A helicopter's autopilot senses rotation, so it needs a firm, level seat on the frame behind the mast.

- The unit is 28 mm long, 50 mm wide and 14 mm high, weighs 55 g and is held by foam tape.
- The seat rests on two crossbars, 36 mm apart between centres. Each has M3 threads 15 mm either side of the craft's middle.
- The frame's two side plates end level with the bars; their outer faces are 66 mm apart.
- The engine shakes the frame at about 155 Hz. The seat itself must not resonate near that.
- A hard landing adds 6 N.
- 40 a year, at the lowest cost that does the job.

A flat plate is enough here, since bars and side plates already give a level support. It is cut by laser from 2 mm 6061 and anodised, with no bends and no threads.

Stiffness matters more than strength. Taken as a simple beam 66 mm wide over the 36 mm between the bars, the plate has a stiffness near 3,000 N/mm. With 55 g on it that means about 1,200 Hz, far above the engine's 155 Hz. The foam tape will be softer than the plate, so it governs what the gyros feel.

The plate is 48 x 66 mm. Across the craft it reaches the outer faces of the side plates and rests on their edges too. Lengthwise it extends 6 mm beyond each row of 3.4 mm screw holes. Between the screw heads 30.5 mm remain for the 28 mm unit.

The model, in CadQuery:

```python
"""Gyro tray. x runs aft from the mast's axis, y across from the craft's middle, z up from the plate's underside."""

import cadquery as cq

SIDES = (-1, 1)
CLEAR = {2: 2.2, 3: 3.4, 4: 4.5, 5: 5.5}
FRAME_IN = 30
PLATE_T = 3
TRAY_T = 2
FRAME_OUT = FRAME_IN + PLATE_T
BAR_HOLE_Y = 15
GYRO_BARS = (108, 144)


def bar_holes(xs):
    return [(x, side * BAR_HOLE_Y) for x in xs for side in SIDES]


tray = (
    cq.Workplane("XY")
    .moveTo((GYRO_BARS[0] + GYRO_BARS[1]) / 2, 0)
    .rect(GYRO_BARS[1] - GYRO_BARS[0] + 12, 2 * FRAME_OUT)
    .extrude(TRAY_T)
    .edges("|Z")
    .fillet(4)
    .cut(cq.Workplane("XY").pushPoints(bar_holes(GYRO_BARS)).circle(CLEAR[3] / 2).extrude(TRAY_T))
)

result = tray
```
